This spindle drives a grinding wheel at each end, at up to 6,090 rpm and 3.6 N m, with 100 N of grinding force 202 mm from its middle. Along its axis from that middle, bearing pairs of 40 mm bore sit from −94 to −64 and from 102 to 132, with a spacer between their inner rings that must be centred at both ends; an M40x1.5 lock nut 14 thick closes the left pair, and a pulley of 35 mm bore with a 6 mm key runs from −151 to −118. Sealing caps with bores of 37.6 and 48.6 surround it at −117 to −110 and 135 to 151, and both ends, at ±168, take Morse 3 arbors held by M8 draw screws; 200 a year.

Arbors are changed often, so the sockets must resist wear while the core stays tough: 42CrMo4, turned, nitrided, then ground and balanced.

Bearings, spacer, nut and pulley go on from the left, so the diameters step down that way: a 48 mm collar as shoulder for the right pair, 40.01 mm seats, the thread, a 37 mm collar, and 34.98 mm for the pulley. Both collars run 0.3 mm inside their caps as labyrinths.

The bearing seats run on 12 mm under each end of the spacer and centre it. Between them the shaft drops to 39.5 mm, so the rings slide over easily.

Each Morse 3 socket is 85 mm deep, with an M8 thread 18 mm deep behind it; the middle stays solid.

The tight spot is under the pulley's key, where only 2.6 mm is left over the socket. The key's force is small, 3.6/0.0175 = 206 N, and I accept it.

CAD program (OpenSCAD, mm):

```openscad
// Wheel spindle.

$fn = 96;
eps = 0.01;

HOUSING_LEFT = -97;
SPINDLE_END = 168;
CARTRIDGE_END = 135;
CAP_SPIGOT = 3;
GRINDING_RELIEF = 2;
SPINDLE_SEATS = [
    [HOUSING_LEFT + CAP_SPIGOT, HOUSING_LEFT + CAP_SPIGOT + 30],
    [CARTRIDGE_END - CAP_SPIGOT - 30, CARTRIDGE_END - CAP_SPIGOT]
];  // a pair of 7008 on each
SPINDLE_SEAT_D = 40.01;
SPINDLE_THREAD = [-109, -96.5];
SPINDLE_COLLARS = [37, 48];
PULLEY_BORE = 35;
PULLEY_SEAT_D = 34.98;
PULLEY_SHOULDER = -118;
SPACER_LAND = 12;
MORSE_3 = [23.825, 0.0502, 85];  // gauge diameter, taper on diameter, depth
MORSE_3_BORE = 20;  // the taper runs out in it
WHEEL_BELT_X = -142;

M8 = 8;
M8_PITCH = 1.25;
M8_CORE = 6.8;
KEY_DEPTH = 3.5;  // DIN 6885: 6 mm key, in the shaft

start = SPINDLE_SEATS[0][0];
left = SPINDLE_SEATS[0][1];
right = SPINDLE_SEATS[1][0];
shoulder = SPINDLE_SEATS[1][1];
seat = SPINDLE_SEAT_D / 2;
pulley = PULLEY_SEAT_D / 2;
tail = SPINDLE_COLLARS[0] / 2;
nose = SPINDLE_COLLARS[1] / 2;

// Reliefs for a threading tool or grinding wheel
pulley_neck = (PULLEY_BORE - 0.6) / 2;
thread_neck = 37.7 / 2;
seat_neck = 39.4 / 2;

module body() {
    rotate_extrude()
        polygon([
            [0, -SPINDLE_END],
            [pulley - 1, -SPINDLE_END],
            [pulley, -SPINDLE_END + 1],
            [pulley, PULLEY_SHOULDER - GRINDING_RELIEF],
            [pulley_neck, PULLEY_SHOULDER - GRINDING_RELIEF],
            [pulley_neck, PULLEY_SHOULDER],
            [tail, PULLEY_SHOULDER],
            [tail, SPINDLE_THREAD[0]],
            [20 - 1, SPINDLE_THREAD[0]],
            [20, SPINDLE_THREAD[0] + 1],
            [20, SPINDLE_THREAD[1]],
            [thread_neck, SPINDLE_THREAD[1]],
            [thread_neck, start],
            [seat, start],
            [seat, left + SPACER_LAND],
            [19.75, left + SPACER_LAND + 1],
            [19.75, right - SPACER_LAND - 1],
            [seat, right - SPACER_LAND],
            [seat, shoulder - GRINDING_RELIEF],
            [seat_neck, shoulder - GRINDING_RELIEF],
            [seat_neck, shoulder],
            [nose - 0.5, shoulder],
            [nose, shoulder + 0.5],
            [nose, 152],
            [20, 154],
            [20, SPINDLE_END - 1],
            [20 - 1, SPINDLE_END],
            [0, SPINDLE_END]
        ]);
}

// A taper socket in the upper end, with the draw screw's thread below it
module socket() {
    depth = MORSE_3[2];
    floor_z = SPINDLE_END - depth;

    translate([0, 0, floor_z]) {
        cylinder(h = depth + eps,
                 r1 = (MORSE_3[0] - depth * MORSE_3[1]) / 2,
                 r2 = (MORSE_3[0] + eps * MORSE_3[1]) / 2);
        cylinder(h = depth + eps, d = MORSE_3_BORE);
    }

    // A blind thread, with its core hole three pitches deeper
    translate([0, 0, floor_z - 18])
        cylinder(h = 18 + eps, d = M8);
    translate([0, 0, floor_z - 18 - 3 * M8_PITCH])
        cylinder(h = 18 + 3 * M8_PITCH + eps, d = M8_CORE);
}

module key_seat(d, width, length, z) {
    hull()
        for (s = [-1, 1])
            translate([d / 2 - KEY_DEPTH, 0, z + s * (length - width) / 2])
                rotate([0, 90, 0])
                    cylinder(h = KEY_DEPTH + 1, d = width);
}

difference() {
    body();

    // Morse 3 sockets, with M8 for the draw screws
    socket();
    mirror([0, 0, 1]) socket();

    key_seat(PULLEY_BORE, 6, 20, WHEEL_BELT_X + 3);
}
```
